The top and upper front of an oven's cabinet are closed by this part, which is welded to two side panels and then lowered over the finished chamber. Dimensions run from the cabinet's top front edge and its centreline. The cabinet is 603 mm deep and 454 mm wide; the sides offer flanges 20 mm wide to lap on. The chamber is 311 mm square, centred 226 mm down, reaches 200 °C and stands 13 mm out through the front. Nine M4 screws hold the front to it: three 171.5 mm above its centre, at 0 and ±125 mm, and three 171.5 mm to each side, at 0 and ±120 mm. Another panel closes the front from 385 mm down. A rear panel needs three M4 threads 9 mm down, at 0 and ±180 mm. Warm air must escape near the top. 400 a year.

Lowering it over a chamber that stands out through the front decides the shape: the opening can't be closed below. The front is therefore an upside-down U, with a 316 mm gap that clears the hot box by 2.5 mm on each side and above.

Top and front are one sheet of 1.2 mm DC01, folded at the front edge, so no seam shows there. It is 449 mm wide and laps over the sides' flanges for spot welding. A 20 mm flange at the rear takes three clinch nuts for the back panel.

The nine screw holes are 6 mm for M4, because the chamber grows by about half a millimetre from its middle to each side. Fifteen upright slots in a row, 20 mm below the top, let warm air out. Laser and brake make it without tooling; it is powder-coated with the welded cover.

CAD program (CadQuery, mm):

```python
"""Hood."""

import cadquery as cq

SHEET = 1.2
BEND = 2 * SHEET  # outside radius
WIDTH, DEPTH = 454, 603
HALF = WIDTH / 2
FOOT_H, BASE_H, COVER_H = 20, 126, 490
SEAM_Z = FOOT_H + BASE_H
TOP_Z = SEAM_Z + COVER_H
AXIS_Z = 410  # chamber, port, door and latch
BACK_FLANGE = 20
CLINCH = 5.4
VENT_L, VENT_W, VENT_PITCH, VENTS, VENT_Z = 12.7, 4.8, 25.4, 15, 616
APRON_Z = 251
HOOD_HALF = HALF - BEND
BACK_EDGE = 9
UPPER_SCREWS = [(y, TOP_Z - BACK_EDGE) for y in (-180, 0, 180)]
BORE = 305
WALL = 3
BOX = BORE + 2 * WALL
MOUTH, MOUTH_GAP, MOUTH_HOLE = 171.5, 2.5, 6  # the screws' holes leave the hot chamber room to grow
FRONT_SCREWS = [(y, MOUTH) for y in (-125, 0, 125)] + [(s * MOUTH, z) for s in (-1, 1) for z in (-120, 0, 120)]


def lowered(points, by):
    return [(u, z - by) for u, z in points]


# Top and front in one piece, apart from the sides
hood = (
    cq.Workplane("XZ")
    .moveTo(0, APRON_Z - TOP_Z)
    .lineTo(0, -BEND)
    .tangentArcPoint((-BEND, 0), relative=False)
    .lineTo(BEND - DEPTH, 0)
    .tangentArcPoint((-DEPTH, -BEND), relative=False)
    .lineTo(-DEPTH, -BACK_FLANGE)
    .lineTo(SHEET - DEPTH, -BACK_FLANGE)
    .lineTo(SHEET - DEPTH, -BEND)
    .tangentArcPoint((BEND - DEPTH, -SHEET), relative=False)
    .lineTo(-BEND, -SHEET)
    .tangentArcPoint((-SHEET, -BEND), relative=False)
    .lineTo(-SHEET, APRON_Z - TOP_Z)
    .close()
    .extrude(HOOD_HALF, both=True)
)

mouth = (
    cq.Workplane("YZ")
    .center(0, AXIS_Z - TOP_Z + BOX / 2 + MOUTH_GAP - BOX)
    .rect(BOX + 2 * MOUTH_GAP, 2 * BOX)
    .extrude(-SHEET)
    .edges("|X")
    .fillet(2 * WALL)
)
vents = (
    cq.Workplane("YZ")
    .center(0, VENT_Z - TOP_Z)
    .rarray(VENT_PITCH, 1, VENTS, 1)
    .slot2D(VENT_L, VENT_W, 90)
    .extrude(-SHEET)
)
front_holes = (
    cq.Workplane("YZ")
    .pushPoints(lowered(FRONT_SCREWS, TOP_Z - AXIS_Z))
    .circle(MOUTH_HOLE / 2)
    .extrude(-SHEET)
)
back_holes = (
    cq.Workplane("YZ")
    .workplane(offset=SHEET - DEPTH)
    .pushPoints(lowered(UPPER_SCREWS, TOP_Z))
    .circle(CLINCH / 2)
    .extrude(-SHEET)
)

result = hood.cut(mouth).cut(vents).cut(front_holes).cut(back_holes)
```
